The back gauge of our plate shear hangs from the beam's deck on two arms, and each arm needs two of these pieces to hold it up, 310 mm apart front to back. An arm is a steel channel, open below, 160 mm wide with 8 mm walls. Its top lies 15 mm under the deck, which is 30 mm thick and can be tapped. A carriage runs inside the channel only 5 mm below its web, so nothing may stand in there. The fitters must be able to turn each arm slightly, to square it to the blade. The drive can press the stop bar against a sheet with 4.2 kN per arm, 260 mm below the deck. That pulls the front piece down with 4.2 × 260/310 = 3.5 kN. Production is 240 a year.

With the inside of the channel taken by the carriage, the screws have to sit beside the arm. So the pad is a flat bar welded across the channel's top, 250 mm long, with a hole 100 mm to each side of the middle. That puts the screw 20 mm from the channel's wall: an M16 head takes 12 mm and the play in its hole 1.5, which leaves 6.5 for the weld. The thickness is the 15 mm between arm and deck. With a width of 60 mm the bending at the wall is small, 1,750 N × 20 mm / 2,250 mm³ = 16 MPa, so S235 is ample. The holes are 19 mm for 16 mm screws, and the 1.5 mm of play all round lets the fitters square the arm before they tighten. So large a hole leaves the screw's head a seat of only 140 mm². An 8.8 screw at its full 200 N m pulls with about 80 kN and would press on that seat with 570 MPa, where S235 stands about 490. The screws are therefore tightened to only 100 N m: that gives about 40 kN and 290 MPa, and at a friction of 0.1 the arm's four screws still grip with 16 kN against the 4.2 kN of thrust. The outline and both holes are laser cut in one go, and nothing needs machining.

The model, in OpenSCAD:

```openscad
// Arm pad.

$fn = 96;

deck_z = 1070;
arm_z = 1005;
arm_top = 50;
arm_pad_screw = 100;
arm_pad = [250, 60];
arm_pad_hole = 19;  // leaves an M16 head a small seat: tighten to only 100 N m
sides = [-1, 1];  // left, right
eps = 0.01;

pad_height = deck_z - arm_z - arm_top;

difference() {
    translate([-arm_pad[0] / 2, -arm_pad[1] / 2, 0])
        cube([arm_pad[0], arm_pad[1], pad_height]);

    // play to square the arms
    for (s = sides)
        translate([s * arm_pad_screw, 0, -eps])
            cylinder(d = arm_pad_hole, h = pad_height + 2 * eps);
}
```
